A cylinder swings the outer arm of a rock breaker by pushing on the arm's heel. A pair of these lugs holds the cylinder's pin there.

Datum: the pin's axis, with x along the heel plate toward the arm's pivot.

- The heel plate's outer surface is flat and 128 mm from the pin. It starts 7 mm behind the pin. A rib crosses behind it from x = 311 to 323.
- The cylinder's eye is 76 wide and floats 2 mm each way between the lugs.
- Pin: 70 mm. It must not turn. A bar 39 wide in a slot 10 deep holds it, 0.5 clear of the slot's floor, with two M12 bolts 90 apart.
- Push: 258 kN on the pair. It first points into the plate, leaning 22 degrees toward +x, and swings round until it runs along the plate toward -x. Pull: 190 kN.
- 60 a year.

Each lug takes half the push, 129 kN. In 30 mm plate the 70 mm pin bears with 61 MPa. A head of 85 radius leaves 50 mm round the hole; with an M12 thread taken out of it, the section across the pin still sees only about 49 MPa.

The push along the plate decides the foot. Acting 128 mm up and toward -x, it tries to lift the far end. So the foot runs 325 mm, from under the pin to right over the rib, which passes that pull into the arm's sides instead of bending the heel plate.

The lugs are flame cut from S355. The pin holes are bored in line after welding, or the pin would bind. The pin is held still, so the lug needs no bush.

CAD program (OpenSCAD, mm):

```openscad
/* Heel lug, drawn in the arm's axes: the origin is the arm's pivot, X runs toward the arm's tip, and the pin is at HEEL_PIN.
The heel plate, the brief's x, slopes 46 degrees down from X. */

$fn = 180;

HEEL_PIN = [-575, 200];
MID = 70;
KEEPER_W = 40;  // the bar's 39 and 0.5 on each side, so that its bolts hold it clear of the slot's floor
KEEPER_BITE = 10;
KEEPER_PITCH = 90;
KEEPER_M = 12;
LUG_T = 30;
DIPPER_T = 10;
HEEL = [-480, 300, 0];
DIPPER_FACE = [HEEL, [-30, 45, 150]];
HEEL_LUG = [330, 5];
HEEL_KEEPER = 45;
eps = 0.1;

function toward(angle) = [cos(angle), sin(angle)];

function heading(a, b) = atan2(b.y - a.y, b.x - a.x);

// Heading of a belt's run from circle a to circle b.
function tangent(a, b) = heading(a, b) + asin((a.z - b.z) / norm([b.x - a.x, b.y - a.y]));

// The point s along that run, moved outward by off.
function on_run(a, b, s, off = 0) =
    let (angle = tangent(a, b))
    [a.x, a.y] + toward(angle - 90) * (a.z + off) + toward(angle) * s;

function keeper_offset(pin) = pin / 2 - KEEPER_BITE + KEEPER_W / 2;

module keeper_holes(centre, pin, angle) {
    translate(centre)
        rotate(angle)
            for (y = [-KEEPER_PITCH / 2, KEEPER_PITCH / 2])
                translate([keeper_offset(pin), y])
                    circle(d = KEEPER_M);
}

module lug(thickness, centre, pin, keeper) {
    difference() {
        linear_extrude(thickness)
            children();
        translate([0, 0, -eps])
            linear_extrude(thickness + 2 * eps) {
                translate(centre)
                    circle(d = pin);
                keeper_holes(centre, pin, keeper);
            }
    }
}

base = [for (s = HEEL_LUG) on_run(DIPPER_FACE[0], DIPPER_FACE[1], s, DIPPER_T)];

lug(LUG_T, HEEL_PIN, MID, HEEL_KEEPER)
    hull() {
        polygon([base[0], base[1], HEEL_PIN]);
        translate(HEEL_PIN)
            circle(85);
    }
```
